Frame of an under-seat battery pack, 25 kg; 200,000 a year. Datum (0, 0, 0): pack's middle, car's floor; x along, y across, mm.

- Two cell rows along y ±69: M6 at z 24, x -252 and 274, 22 either side of each row's centre. Foam strips 6 wide at z 22, 52 either side. Cooling air enters under each row from the left.
- Cover, z 76: M6 at x -203, -49, 70 (y ±146) and (225, 146); locating hole 5 at (136, -146).
- Arm, z 76: M6 at (-283, -95), (-283, -58).
- Shield over the left end: rests on z 76, x -296 to -288, at y ±134.
- Sides, y ±155: M6 at (x, z) (-270, 32), (-270, 52), (282, 23), (282, 49). Near side (-y): a mounting bracket at each end, the right one over the sheet of the electronics bay. Far side: a second arm at the left, the bay at the right.
- Monitor, x 307.3: M6 at (y, z) (-124, 38), (98, 38).
- Air duct: 7 mm clips at (±129, 16) on x -275, (±108, 55) on x -277.
- Vent, x -283: M4 at (-130, 40), (-130, 54).
- Car: M8 at (±170, 166), on pads at z 11.
- Cable clips, 5 mm: top (303, -123), (-288, 18); right wall (40, 48), (6, 48).

With 29 threads on five sides and air channels inside, one die casting in A380 beats a welded box at this volume. Walls are 3 mm.

Four rails, 4.4 mm wide at the root, rise from the floor to z 22 under the foam strips, so each pair makes an air channel below its row. A window of 94 x 12 mm in the left wall feeds each channel. A rib between the rows stiffens the floor.

The row bolts go into 13 mm bosses. Under the cover bolts stand pillars cored from below, with walls of about 2.5 mm, the outer one growing from 2.3 mm at the foot to 4 mm at the core's end, so that no thick lump of metal is left to shrink; solid metal remains only where the 13 mm thread needs it.

The two floor lugs are 5 mm thick, each with two gussets that run up the wall to z 40. Side slides form the outward bosses. Rails and row-bolt bosses have 2.6° of draft, the outside 1°. Threads and clip holes are drilled after casting.

CAD program (FreeCAD, mm):

```python
"""Tray."""

import math
import FreeCAD as App
import Part
from FreeCAD import Vector

SIDES = (-1, 1)
DRAFT = 1
CORE_DRAFT = 1.2
CAST_DRAFT = 2
RIB_DRAFT = 2.6
CAST_ROOT = 1
THREAD_PITCH = {3: 0.5, 4: 0.7, 5: 0.8, 6: 1}
BRACKET_T = 1.9
WALL = 2
CLIP_HOLE = 5
X = (1, 0, 0)
LEFT = (-1, 0, 0)
DOWN = (0, 0, -1)
TRAY_LEFT, TRAY_RIGHT, TRAY_HALF = -274, 296, 147
TRAY_BOTTOM, TRAY_TOP, TRAY_WALL = 6, 76, 3
TRAY_FLOOR = TRAY_BOTTOM + TRAY_WALL
BELLY_HALF, BELLY, BELLY_RAMP = 152, (-248, 250), 10  # between the brackets the walls stand further out
SHELF_LEFT, SHELF_HALF, SHELF_T, ARM_PAD_T = -296, 136, 3.5, 10  # it carries the near arm and the shield
BOLT_LINE = 146
NEAR_BOLTS = [(x, -BOLT_LINE) for x in (-203, -49, 70)]
FAR_BOLTS = [(x, BOLT_LINE) for x in (-203, -49, 70, 225)]
LOCATING_PIN = (136, -BOLT_LINE)
PIPS = [-200 + 147 * k for k in range(4)]
SEAT_Y = 155  # faces of the side bosses
LEFT_BRACKET_BOLTS = [(-270, 32), (-270, 52)]  # x, z
BAY_BOLTS = [(282, 23), (282, 49)]  # x, z
FAR_LUGS = [(s * 170, 166) for s in SIDES]  # M8 floor bolts
DUCT_FACE, INLET_HALF, SEAT_RECESS, SEAT_RECESS_DEPTH = TRAY_LEFT - 1, 47, (-18.5, 18.5, 10, 23, 3), 2.5
TRAY_CORNER, TRAY_CHINE, BOSS_D, SMALL_BOSS_D, PAD_T, PIN_PAD = 7, 3, 13, 9, 5, (20, 6.5)
PIP_TOP, PIP_D, PIP_Y, PIP_DRAFT = 11, 12, 147.5, 10
SKID = [(-264, -212, 144, 153, 3, PIP_TOP), (-263, -242, 146, 151, 2, 0)]  # x from, x to, y from, y to, corner, z
RAIL_W, DIVIDER_TOP, WALL_RIB, FLOOR_RIB = 4.4, 36, (4.6, 22, 1.9), (3.6, 4)
PILLAR_CORE, PILLAR_Y, PILLAR_WALL, PILLAR_TOP = (12, 12, 5), 142.7, 2.3, 58  # a hollow pillar under each cover bolt
PILLARS = [(*LOCATING_PIN, TRAY_TOP), *((*bolt, PILLAR_TOP) for bolt in NEAR_BOLTS + FAR_BOLTS)]
FAR_LUG_TOP, FAR_LUG_HALF, GUSSET_X, GUSSET_TOP = 16, 21, 14, 42
TRAY_CUP, CUP_D = ((TRAY_LEFT + TRAY_RIGHT) / 2, 35), 28
NEAR_ARM_BOLTS = [(-283, -95), (-283, -58)]
GASKET_T = 2
DUCT_FLANGE = 136
GASKET_BOTTOM = 3
GASKET_TOP = 30
DUCT_SEAT = (-DUCT_FLANGE - 1, DUCT_FLANGE + 1, GASKET_BOTTOM - 2, GASKET_TOP + 1, 3)
DUCT_END = DUCT_FACE - GASKET_T
DUCT_CLIPS, LUG_CLIPS = [(s * 129, 16) for s in SIDES], [(s * 108, 55) for s in SIDES]  # y, z: in the flange, and in two lugs on the lid
DUCT_CLIP_HOLE = 7
OUTLET_HEEL = -283
OUTLET_SCREWS = [(-130, 40), (-130, 54)]  # y, z
CELL_Z = 27
STACK_HALF, STACK_X, ROWS = 252, 11, (-69, 69)  # to the backs of the end plates
FRAME_FOOT = 3
RAIL_Y = 52
SEAL_T = 2
STACK_SEAT = CELL_Z - FRAME_FOOT
HOLD_X = 11
HOLD_Y = 22
HOLD_DOWNS = [(STACK_X + e * (STACK_HALF + HOLD_X), y + s * HOLD_Y) for y in ROWS for e in SIDES for s in SIDES]
RAILS = [y + s * RAIL_Y for y in ROWS for s in SIDES]
CABLE_CLAMP = (303, -123, 102)
MONITOR_RIM = 309.2
MONITOR_X = MONITOR_RIM - BRACKET_T
MONITOR_BOLTS = [(-124, 38), (98, 38)]  # y, z
SHELF_PEG = (-288, 18, 200)
WALL_PEGS, WALL_PEG_Z = [(40, 15), (6, 0)], 48  # on the tray's right wall, for the fuse's cable and the signal harness: y, lean
TRAY_TAPS = [*(((*p, TRAY_TOP), DOWN, 6, 13) for p in NEAR_BOLTS + FAR_BOLTS + NEAR_ARM_BOLTS),
             *(((*p, STACK_SEAT), DOWN, 6, 13.6) for p in HOLD_DOWNS), *(((MONITOR_X, *p), LEFT, 6, 18) for p in MONITOR_BOLTS),
             *(((x, s * SEAT_Y, z), (0, -s, 0), 6, depth) for s in SIDES for bolts, depth in ((LEFT_BRACKET_BOLTS, 11.8), (BAY_BOLTS, 14.5)) for x, z in bolts),
             *(((OUTLET_HEEL, *p), X, 4, 8.5) for p in OUTLET_SCREWS)]
TRAY_HOLES = [*(((DUCT_FACE, *p), X, DUCT_CLIP_HOLE, 6.5) for p in DUCT_CLIPS), *(((DUCT_END, *p), X, DUCT_CLIP_HOLE, 7.5) for p in LUG_CLIPS),
              ((*CABLE_CLAMP[:2], TRAY_TOP), DOWN, CLIP_HOLE, PAD_T + 1), *(((*p, FAR_LUG_TOP), DOWN, 9, PAD_T + 1) for p in FAR_LUGS),
              ((*SHELF_PEG[:2], TRAY_TOP), DOWN, CLIP_HOLE, SHELF_T + 1), *(((TRAY_RIGHT, y, WALL_PEG_Z), LEFT, CLIP_HOLE, TRAY_WALL + 2) for y, _ in WALL_PEGS)]


def neighbours(points):
    """Each corner of a closed outline, between the one before and the one after."""
    return zip([points[-1], *points], points, [*points[1:], points[0]])


def clockwise(points):
    return sum(a[0] * b[1] - a[1] * b[0] for _, a, b in neighbours(points)) < 0


def outline(points, plane):
    """A closed wire through corners (u, v) or (u, v, radius)."""
    bends = []
    for before, here, after in neighbours(points[::-1] if clockwise(points) else points):
        p = Vector(here[0], here[1], 0)
        a = (Vector(before[0], before[1], 0) - p).normalize()
        b = (Vector(after[0], after[1], 0) - p).normalize()
        half = a.getAngle(b) / 2
        radius = here[2] if len(here) > 2 else 0
        back = radius / math.tan(half)
        middle = p + (a + b).normalize() * (radius / math.sin(half) - radius)
        bends.append([plane.multVec(q) for q in (p + a * back, middle, p + b * back)])
    edges = []
    for (start, middle, end), following in zip(bends, [*bends[1:], bends[0]]):
        if start.distanceToPoint(end) > 1e-6:
            edges.append(Part.Arc(start, middle, end).toShape())
        edges.append(Part.LineSegment(end, following[0]).toShape())
    return Part.Wire(edges)


def box(u0, u1, v0, v1, radius=0):
    return [(u, v, radius) if radius else (u, v) for u, v in ((u0, v0), (u1, v0), (u1, v1), (u0, v1))]


def about(u, v, width, length, radius=0):
    return box(u - width / 2, u + width / 2, v - length / 2, v + length / 2, radius)


def inset(points, distance):
    """A closed outline moved inward, its bends concentric."""
    turn = -1 if clockwise(points) else 1
    out = []
    for before, here, after in neighbours(points):
        p = Vector(here[0], here[1], 0)
        a = (p - Vector(before[0], before[1], 0)).normalize()
        b = (Vector(after[0], after[1], 0) - p).normalize()
        moved = p + Vector(-a.y - b.y, a.x + b.x, 0) * (turn * distance / (1 + a.dot(b)))
        out.append((moved.x, moved.y, *(r - distance * math.copysign(1, turn * a.cross(b).z) for r in here[2:])))
    return out


def at_x(x):
    return App.Placement(Vector(x, 0, 0), App.Rotation(Vector(0, 1, 0), Vector(0, 0, 1), Vector(1, 0, 0)))


def at_y(y):
    return App.Placement(Vector(0, y, 0), App.Rotation(Vector(1, 0, 0), Vector(0, 0, 1), Vector(0, -1, 0)))


def at_z(z):
    return App.Placement(Vector(0, 0, z), App.Rotation())


def drafted(plan, plane, depth, taper):
    """A solid that stands on its plan and draws in by the taper."""
    end = inset(plan, abs(depth) * math.tan(math.radians(taper)))
    return Part.makeLoft([outline(plan, plane), outline(end, plane * at_z(depth))], True, True)


def cones(plane, places, diameter, depth, taper):
    """Round drafted bosses."""
    root = diameter / 2
    tip = root - abs(depth) * math.tan(math.radians(taper))
    low, high = (root, tip) if depth > 0 else (tip, root)
    return [Part.makeCone(low, high, abs(depth), Vector(u, v, min(depth, 0))).transformed(plane.toMatrix()) for u, v in places]


def turned(profile):
    """A solid about Z from a half section of (radius, z)."""
    return Part.Face(outline(profile, at_y(0))).revolve(Vector(0, 0, 0), Vector(0, 0, 1), 360)


def pocket(plan, plane, depth, taper, root):
    """The room of a drafted pocket, with a radius round its floor."""
    room = drafted(plan, plane, depth, taper)
    way = plane.Rotation.multVec(Vector(0, 0, depth))
    end = max(room.Faces, key=lambda face: face.CenterOfMass.dot(way))
    return room.makeFillet(root, end.Edges)


def inside_corners(part):
    """Its sharp hollow edges."""
    corners = []
    for edge in part.Edges:
        if edge.Degenerated:
            continue
        faces = part.ancestorsOfType(edge, Part.Face)
        if len(faces) != 2:
            continue
        half = edge.getParameterByLength(edge.Length / 2)
        middle = edge.valueAt(half)
        first, second = [face.normalAt(*face.Surface.parameter(middle)) for face in faces]
        into = second.cross(edge.tangentAt(half))  # along the second face, away from the edge or off the face
        if abs(first.dot(into)) > 0.2:
            on_face = faces[1].distToShape(Part.Vertex(middle + into * 0.01))[0] < 0.005
            if (first.dot(into) > 0) == on_face:
                corners.append(edge)
    return corners


def facing(point, way):
    across = Vector(1, 0, 0) if way[2] else Vector(0, 0, 1)
    return App.Placement(Vector(*point), App.Rotation(across, Vector(*way).cross(across), Vector(*way)))


def tap_drill(size, depth):
    """Diameter and depth of the hole for a thread."""
    return size - THREAD_PITCH[size], depth + 1.6 * THREAD_PITCH[size]


def tapped_hole(mouth, way, size, depth):
    bore, drilled = tap_drill(size, depth)
    hole = turned([(0, 0), (size / 2, 0), (size / 2, depth), (bore / 2, depth), (bore / 2, drilled), (0, drilled + 0.3 * bore)])
    return hole.transformed(facing(mouth, way).toMatrix())


def tray_plan(wall=0):
    start, end = BELLY
    side = [(TRAY_LEFT, TRAY_HALF, TRAY_CORNER), (start - BELLY_RAMP, TRAY_HALF, 5), (start, BELLY_HALF, 8), (end, BELLY_HALF, 8),
            (end + BELLY_RAMP, TRAY_HALF, 5), (TRAY_RIGHT, TRAY_HALF, TRAY_CORNER)]
    return inset([*((x, -y, r) for x, y, r in side), *side[::-1]], wall)


def tray_well():
    bolted, *corners = tray_plan(TRAY_WALL)
    return drafted([(*bolted[:2], 10), *corners], at_z(TRAY_TOP), TRAY_FLOOR - TRAY_TOP, CORE_DRAFT)


def air_inlets():
    return [drafted(box(y - INLET_HALF, y + INLET_HALF, TRAY_FLOOR + CAST_ROOT, STACK_SEAT - SEAL_T, 3), at_x(DUCT_FACE), 7, 3)
            for y in ROWS]


def tray_room():
    """The inside of the tray, with its plenum rails, ribs and bosses"""
    floor, inner, (width, depth, corner) = at_z(TRAY_FLOOR), BELLY_HALF - TRAY_WALL, PILLAR_CORE
    solid = []
    for y, height in [*((y, STACK_SEAT - SEAL_T) for y in RAILS), (0, DIVIDER_TOP)]:
        solid.append(drafted(box(TRAY_LEFT, TRAY_RIGHT, y - RAIL_W / 2, y + RAIL_W / 2), floor, height - TRAY_FLOOR, RIB_DRAFT))
    for a, b in zip(PIPS, PIPS[1:]):
        solid += [drafted(about((a + b) / 2, s * inner, *WALL_RIB), floor, 60, CORE_DRAFT) for s in SIDES]
    for x, y, top in PILLARS:
        pillar = about(x, math.copysign(PILLAR_Y + depth / 2, y), width, 2 * depth, corner)
        solid.append(drafted(inset(pillar, -PILLAR_WALL), floor, top - TRAY_FLOOR, CORE_DRAFT))
    for x, y in NEAR_BOLTS + FAR_BOLTS:
        boss = about(x, y + math.copysign(BOSS_D / 2, y), BOSS_D, 2 * BOSS_D, 6)
        solid.append(drafted(inset(boss, 0.8), at_z(PILLAR_TOP), TRAY_TOP - PILLAR_TOP, CAST_DRAFT))
    solid += cones(floor, HOLD_DOWNS, 13, STACK_SEAT - TRAY_FLOOR, RIB_DRAFT)
    return tray_well().cut(solid)


def tray_underside():
    """Pips, on which it stands, and a skid at each left corner."""
    pips, under, (rib, depth) = at_z(PIP_TOP), at_z(TRAY_BOTTOM), FLOOR_RIB
    skids = [Part.makeLoft([outline(box(x0, x1, s * y0, s * y1, corner), at_z(z)) for x0, x1, y0, y1, corner, z in SKID], True)
             for s in SIDES]
    return [*skids,
            *cones(pips, [(x, s * PIP_Y) for x in PIPS for s in SIDES], PIP_D, -PIP_TOP, PIP_DRAFT),
            *(drafted(about(x, 0, rib, 270, 1.2), under, -depth, 5) for x in PIPS),
            drafted(about(*TRAY_CUP, 530, rib, 1.2), under, -depth, 5),
            *cones(under, [TRAY_CUP], CUP_D, -TRAY_BOTTOM, PIP_DRAFT)]


def tray_left_end():
    """The duct's seat, bosses for its lugs and for the vent outlet, and a shelf with a pad under each bolt of the near arm"""
    root = TRAY_LEFT + WALL
    shelf = [drafted(about(0, TRAY_TOP, 2 * SHELF_HALF, 2 * SHELF_T, 1.5), at_x(root), SHELF_LEFT - root, CORE_DRAFT)]
    for x, y in NEAR_ARM_BOLTS:
        shelf.append(drafted(about(y, TRAY_TOP, BOSS_D, 2 * ARM_PAD_T, 2), at_x(root), x - BOSS_D / 2 - root, CAST_DRAFT))
    above = Part.makeBox(40, 2 * SHELF_HALF + 20, 2 * ARM_PAD_T, Vector(SHELF_LEFT - 10, -SHELF_HALF - 10, TRAY_TOP))
    return [drafted(box(*DUCT_SEAT), at_x(DUCT_FACE + 8), -8, 3),
            *cones(at_x(root), OUTLET_SCREWS, SMALL_BOSS_D, OUTLET_HEEL - root, CAST_DRAFT),
            *cones(at_x(root), LUG_CLIPS, BOSS_D, DUCT_END - root, CAST_DRAFT),
            *(piece.cut(above) for piece in shelf)]


def tray_lug(x, y):
    """A gusseted lug for a far floor bolt"""
    root, tip, half = BELLY_HALF - TRAY_WALL, y + 13, FAR_LUG_HALF
    gusset = ((root, 2.3, GUSSET_TOP), (y + 4, 1.5, FAR_LUG_TOP + 3))  # y, half thickness, top
    plan = [(x - half, root), (x + half, root), (x + half - 2, tip, 8), (x - half + 2, tip, 8)]
    plate = Part.Face(outline(plan, at_z(FAR_LUG_TOP))).extrude(Vector(0, 0, -PAD_T))
    rims = [edge for edge in plate.Edges
            if edge.CenterOfMass.y > root + 1 and abs(edge.CenterOfMass.z - FAR_LUG_TOP + PAD_T / 2) > 1]
    lug = [plate.makeFillet(CAST_ROOT, rims)]
    for middle in (x - GUSSET_X, x + GUSSET_X):
        rib = Part.makeLoft([outline(box(middle - t, middle + t, FAR_LUG_TOP - 2, top), at_y(at)) for at, t, top in gusset], True, True)
        rims = [edge for edge in rib.Edges if edge.CenterOfMass.y > root + 1 and edge.CenterOfMass.z > FAR_LUG_TOP]
        lug.append(rib.makeFillet(CAST_ROOT, rims))
    return lug


def pillar_cores():
    return [pocket(about(x, math.copysign(PILLAR_Y, y), *PILLAR_CORE), at_z(0), top - TRAY_WALL, CORE_DRAFT, CAST_ROOT)
            for x, y, top in PILLARS]


def tray_casting():
    top, root, (clamp_x, clamp_y, _) = at_z(TRAY_TOP), TRAY_HALF - TRAY_CORNER, CABLE_CLAMP
    boss = turned([(0, root), (BOSS_D / 2 + 0.3, root, CAST_ROOT), (BOSS_D / 2 - 0.3, SEAT_Y), (0, SEAT_Y)])
    tray = pocket(tray_plan(), top, TRAY_BOTTOM - TRAY_TOP, DRAFT, TRAY_CHINE)
    pieces = [*tray_underside(), *tray_left_end()]
    for p in FAR_LUGS:
        pieces += tray_lug(*p)
    # Bosses for the brackets, the far arm, the bay and the monitor; pads for the cover's locating pin and the cable clamp
    pieces += [boss.transformed(facing((x, 0, z), (0, s, 0)).toMatrix()) for s in SIDES for x, z in LEFT_BRACKET_BOLTS + BAY_BOLTS]
    pieces += cones(at_x(TRAY_RIGHT - WALL), MONITOR_BOLTS, BOSS_D, MONITOR_X - TRAY_RIGHT + WALL, CAST_DRAFT)
    pieces += cones(top, [LOCATING_PIN], PIN_PAD[0], -PIN_PAD[1], 5)
    pieces.append(drafted(about(clamp_x - BOSS_D / 2, clamp_y, 2 * BOSS_D, BOSS_D, 6), top, -PAD_T, 5))
    tray = tray.multiFuse(pieces).removeSplitter()
    tray = tray.makeFillet(CAST_ROOT, inside_corners(tray))
    tray = tray.cut(tray_room())
    tray = tray.makeFillet(CAST_ROOT, inside_corners(tray))
    tray = tray.multiFuse(cones(top, [LOCATING_PIN], 4, 4, 5))
    # The pillars, the cup and the middle of the duct's seat are cored
    return tray.cut([*pillar_cores(),
                     pocket(about(*TRAY_CUP, CUP_D - 8, CUP_D - 8, 9.9), at_z(TRAY_FLOOR), -5, PIP_DRAFT, CAST_ROOT),
                     pocket(box(*SEAT_RECESS), at_x(DUCT_FACE), SEAT_RECESS_DEPTH, 5, CAST_ROOT),
                     *air_inlets()])


tray = tray_casting()
tray = tray.cut([tapped_hole(*tap) for tap in TRAY_TAPS])
tray = tray.cut([Part.makeCylinder(d / 2, depth, Vector(*mouth), Vector(*way)) for mouth, way, d, depth in TRAY_HOLES])

result = tray
Part.show(result)
```
